In a robot's spring balancer, the piston takes the push of three nested coil springs, 23 kN together, and passes it to a pull rod. The springs' face is the datum. The outer spring is 258 mm across with a mean radius of 118 mm, and the inner one leaves 134 mm free. The rod has an M24 end 33 mm long, a 6 mm relief at the shoulder and then 27 mm of thread, and its shoulder bears 20 mm in front of the datum; the joint is tightened to 300 N m and must never work loose. The can around it is cast, 266 mm at its narrowest, and with the rod fully in, its floor lies about 25 mm behind the datum, with a corner radius of 22 mm. The maker needs 3,000 a year.

Everything here is round, so the piston is turned from C45.

The disc is 260 mm across, just over the outer spring, and leaves 3 mm to the can. It is 14 mm thick. Even if all 23 kN bore at 118 mm, bending at the boss would be 6 · 23,000 · 53 / (2π · 65 · 14²) = 91 MPa. The boss, 130 mm across, centres the inner spring with 2 mm a side and gives the thread 34 mm of length.

The rear edge has an 8 mm chamfer. A square edge would come within about 0.2 mm of the can's cast corner.

Two 10 mm holes on a 90 mm circle take a face spanner for the 300 N m. A radial M8 thread, reached through a 9 mm hole in the boss, holds a set screw against the rod's thread.

The model, in OpenSCAD:

```openscad
// Piston.

$fn = 96;

STOCK = 3;  // each drill's cut starts so far outside the hole's mouth
LEAD_IN = 0.5;

ROD_THREAD = 24;
PISTON_THICK = 14;
PISTON_R = 130;
PISTON_BOSS = 20;
BOSS_R = 65;
PISTON = [
    [0, -PISTON_THICK],
    [PISTON_R - 8, -PISTON_THICK],
    [PISTON_R, -6],
    [PISTON_R, -LEAD_IN],
    [PISTON_R - LEAD_IN, 0],
    [BOSS_R, 0],
    [BOSS_R, PISTON_BOSS - LEAD_IN],
    [BOSS_R - LEAD_IN, PISTON_BOSS],
    [0, PISTON_BOSS]
];
PIN_HOLE = 10;
PIN_HOLE_DEPTH = 12;
PIN_CIRCLE = 90;
SET_SCREW = 8;
SET_SCREW_CLEARANCE = 9;
SET_SCREW_SUNK = 36;
SET_SCREW_THREAD = 21;
PISTON_LOCK_Z = 7;

// A drilled hole with its mouth at the origin, going down along -z to a conical tip.
module drill(d, depth) {
    rotate_extrude()
        polygon([
            [0, STOCK],
            [d / 2, STOCK],
            [d / 2, -depth],
            [0, -depth - 0.3 * d]
        ]);
}

difference() {
    rotate_extrude($fn = 360)
        polygon(PISTON);

    // rod thread
    translate([0, 0, -PISTON_THICK - STOCK])
        cylinder(d = ROD_THREAD, h = PISTON_THICK + PISTON_BOSS + 2 * STOCK);

    // pin holes
    for (side = [-1, 1])
        translate([0, side * PIN_CIRCLE / 2, -PISTON_THICK])
            rotate([180, 0, 0])
                drill(PIN_HOLE, PIN_HOLE_DEPTH);

    // set screw: clearance from the boss's rim, then thread into the bore
    translate([BOSS_R, 0, PISTON_LOCK_Z])
        rotate([0, 90, 0]) {
            drill(SET_SCREW_CLEARANCE, SET_SCREW_SUNK);
            translate([0, 0, -SET_SCREW_SUNK - SET_SCREW_THREAD])
                cylinder(d = SET_SCREW, h = SET_SCREW_THREAD + STOCK);
        }
}
```
